- Holds the belly wheel of a foam plane and keeps dirt out of the fuselage.
- Datum: centre of the axle, which lies across the aircraft.
- Wheel: 38 mm across, tread 9 mm wide, hub 12.6 mm wide; it must turn freely.
- Axle: steel pin, 2 mm across, 16 mm long. Soft foam lies on both sides.
- The fuselage's underside is 3 mm below the axle.
- A battery tray's underside is 26 mm above, and a 1 mm strap passes beneath it.
- Landing load: 40 N upward on the axle, from 1.3 kg at 3 g.
- Mud, wet grass, sun.
- 6,000 a year.

The pin would cut into foam under 40 N, so a hard shell has to carry it. I mould an open box in ASA, 16 mm wide and 45 mm long, with 1.3 mm walls.

Each wall takes 20 N from the pin. On 2 × 1.3 mm that is 7.7 MPa, which ASA bears. The width equals the pin's length, so the foam outside closes both ends of the hole and the pin can't wander out.

Inside, the hub has about 0.35 mm on each side. The tread has some 2 mm at the ends and 1.7 mm under the roof. The roof's outside is 22 mm above the axle, which leaves room for the strap.

The walls lean by 1° so that the core draws out of the mouth. Roof and walls meet in a 0.8 mm inside radius. The 2.05 mm axle hole is drilled through both walls together, which keeps it in line and saves two slides.

The part in FreeCAD (millimetres):

```python
"""Wheel well, in the aircraft's coordinates: x across, y aft, z up. The axle's centre is at (0, WHEEL_Y, WHEEL_Z)."""

import math
import FreeCAD as App
import Part
from FreeCAD import Vector

DRAFT = 1
WHEEL_Y = 231
WHEEL_Z = -43
AXLE_HOLE = 2.05
WELL, WELL_WALL, WELL_Z = (16, 45), 1.3, (-46, -21)
WELL_R = 0.8  # inside, between walls and roof


def rounded_rect(a0, a1, b0, b1, r, z):
    k = r * (1 - math.sqrt(0.5))
    corners = [
        ((a1 - r, b0), (a1 - k, b0 + k), (a1, b0 + r)),
        ((a1, b1 - r), (a1 - k, b1 - k), (a1 - r, b1)),
        ((a0 + r, b1), (a0 + k, b1 - k), (a0, b1 - r)),
        ((a0, b0 + r), (a0 + k, b0 + k), (a0 + r, b0)),
    ]
    arcs = [[Vector(x, y, z) for x, y in corner] for corner in corners]
    edges = []
    for i, arc in enumerate(arcs):
        edges.append(Part.LineSegment(arcs[i - 1][2], arc[0]).toShape())
        edges.append(Part.Arc(*arc).toShape())
    return Part.Wire(edges)


def well_body(wall=0):
    """The well's outside, or with its wall taken off, its inside."""
    (width, length), (mouth, roof) = WELL, WELL_Z
    top = roof - wall
    r = 3 + WELL_WALL - wall
    sections = []
    for z in (mouth, top):
        inset = (z - mouth) * math.tan(math.radians(DRAFT))
        x = width / 2 - wall - inset
        y = length / 2 - wall - inset
        sections.append(rounded_rect(-x, x, WHEEL_Y - y, WHEEL_Y + y, r - inset, z))
    body = Part.makeLoft(sections, True, True)
    roof_edges = [e for e in body.Edges if e.CenterOfMass.z > top - 0.01]
    return body.makeFillet(WELL_R + WELL_WALL - wall, roof_edges)


def well_shell():
    return well_body().cut(well_body(WELL_WALL))


axle_hole = Part.makeCylinder(AXLE_HOLE / 2, 2 * WELL[0], Vector(-WELL[0], WHEEL_Y, WHEEL_Z), Vector(1, 0, 0))
well = well_shell().cut(axle_hole)

result = well
Part.show(result)
```
